- Closes the side of a cast box on a welding robot's elbow, which holds a motor and plugs. The elbow swings among fixtures, so the cover gets knocks and spatter.
- The box's outline, in mm from the elbow axis, has its corners at (92, 126), (142, 74), (178, 114), (247, 128), (247, 292) and (92, 292), with radii of 10, 8, 12, 42, 42 and 42.
- M4 threads in the rim: (101, 128), (142, 88), (205, 127), (240, 205), (170, 285) and (99, 232).
- Foam seals the joint to IP63. Rings of 8 mm diameter round the screws hold the cover 2 mm off the rim.
- Nothing may stand out that could catch a cable.
- It comes off for service. Yearly need: 300.

Six screws stand up to 106 mm apart, and between them the cover alone must keep the foam squeezed. A thin sheet would bow there and dent at the first knock. The cover is therefore 5 mm aluminium 6061-T6.

That thickness also takes countersunk heads. Each countersink is 9.2 mm wide and 2.35 mm deep, which leaves 2.65 mm under the head where it bears on the ring. The heads lie below the surface, so no cable catches on them.

The outline follows the box exactly, and the outer edge is rounded to 3 mm, so a cable or sleeve slides off. The inner 2 mm of the edge stays square against the joint.

It is routed from plate, its edge is rounded, and it is then powder coated.

The part in build123d (millimetres):

```python
"""Elbow cover."""

from collections import namedtuple
from build123d import *

X = Vector(1, 0, 0)
Y = Vector(0, 1, 0)
COARSE = {3: 0.5, 4: 0.7, 5: 0.8, 6: 1, 8: 1.25, 10: 1.5, 12: 1.75, 20: 2.5}  # metric thread pitches
CLEARANCE = {3: 3.4, 4: 4.5, 5: 5.5, 6: 6.6, 8: 9, 10: 11, 12: 13.5, 16: 18}
POINT = 0.3  # height of a drill's point, in diameters
Holes = namedtuple("Holes", "spots way d depth pitch counterbore countersink reamed pilot", defaults=(0, None, 0, False, 0))  # pitch: tapped; pilot: drilled on to this depth


def frame(at, z, x=None):
    return Location(Plane(Vector(at), x_dir=x or (Y if abs(Vector(z).X) > 0.9 else X), z_dir=z))


def near(y):
    """The upright plane at y, seen from the right side: sketches in it are drawn in x and z."""
    return Plane.XZ.offset(-y)


def tapped(spots, way, d, depth, pitch=None, pilot=0):
    pitch = pitch or COARSE[d]
    return Holes(spots, way, d, depth, pitch, pilot=pilot or depth + 2 * pitch)


def clear(spots, way, screw, depth, **head):
    return Holes(spots, way, CLEARANCE[screw], depth, **head)


BOX_Y, COVER_T, COVER_EDGE = -135, 5, 3
ELBOW_BOX = [(92, 126, 10), (142, 74, 8), (178, 114, 12), (247, 128, 42), (247, 292, 42), (92, 292, 42)]  # corners and their radii
ELBOW_SCREWS = [(101, 128), (142, 88), (205, 127), (240, 205), (170, 285), (99, 232)]
ELBOW_COVER = tapped([Vector(x, BOX_Y, z) for x, z in ELBOW_SCREWS], Y, 4, 10)
COVER_SINK = 9.2  # for ISO 10642 M4


def turned(profile):
    """A body of revolution about z through (radius, z) corners."""
    with BuildPart() as part:
        with BuildSketch(Plane.XZ):
            Polygon(*profile, align=None)
        revolve(axis=Axis.Z)
    return part.part


def outline(corners, plane=Plane.XY):
    """A polygon whose corners are (u, v) or (u, v, radius)."""
    if sum(a[0] * b[1] - a[1] * b[0] for a, b in zip(corners, corners[1:] + corners[:1])) < 0:
        corners = corners[::-1]
    with BuildSketch() as sketch:
        Polygon(*[c[:2] for c in corners], align=None)
        for u, v, *radius in corners:
            if radius and radius[0]:
                fillet(sketch.vertices().sort_by_distance((u, v, 0))[0], radius[0])
    return plane * sketch.sketch


def drill(*tables):
    """Cuts tables of holes. Threads are plain, at their major diameter."""
    for h in tables:
        core = (h.d - h.pitch) / 2
        if h.pitch:
            wall = [(h.d / 2, 0), (h.d / 2, -h.depth), (core, -h.depth), (core, -h.pilot)]
        elif h.counterbore:
            wall = [(h.counterbore[0] / 2, 0), (h.counterbore[0] / 2, -h.counterbore[1]), (core, -h.counterbore[1]), (core, -h.depth)]
        elif h.countersink:
            wall = [(h.countersink / 2, 0), (core, core - h.countersink / 2), (core, -h.depth)]
        else:
            wall = [(core, 0), (core, -h.depth)]
        tool = turned([(0, 1), (wall[0][0], 1), *wall, (0, wall[-1][1] - 2 * POINT * core)])
        with Locations(*[frame(p, -Vector(h.way)) for p in h.spots]):
            add(tool, mode=Mode.SUBTRACT)


def cover_holes(table):
    return clear([p - table.way * COVER_T for p in table.spots], table.way, table.d, COVER_T + 1, countersink=COVER_SINK)


sketch = outline(ELBOW_BOX)
table = ELBOW_COVER

with BuildPart() as part:
    extrude(near(table.spots[0].Y) * sketch, amount=COVER_T, dir=-table.way)
    fillet(part.faces().sort_by(Axis((0, 0, 0), table.way))[0].edges(), COVER_EDGE)
    drill(cover_holes(table))

result = part.part
```
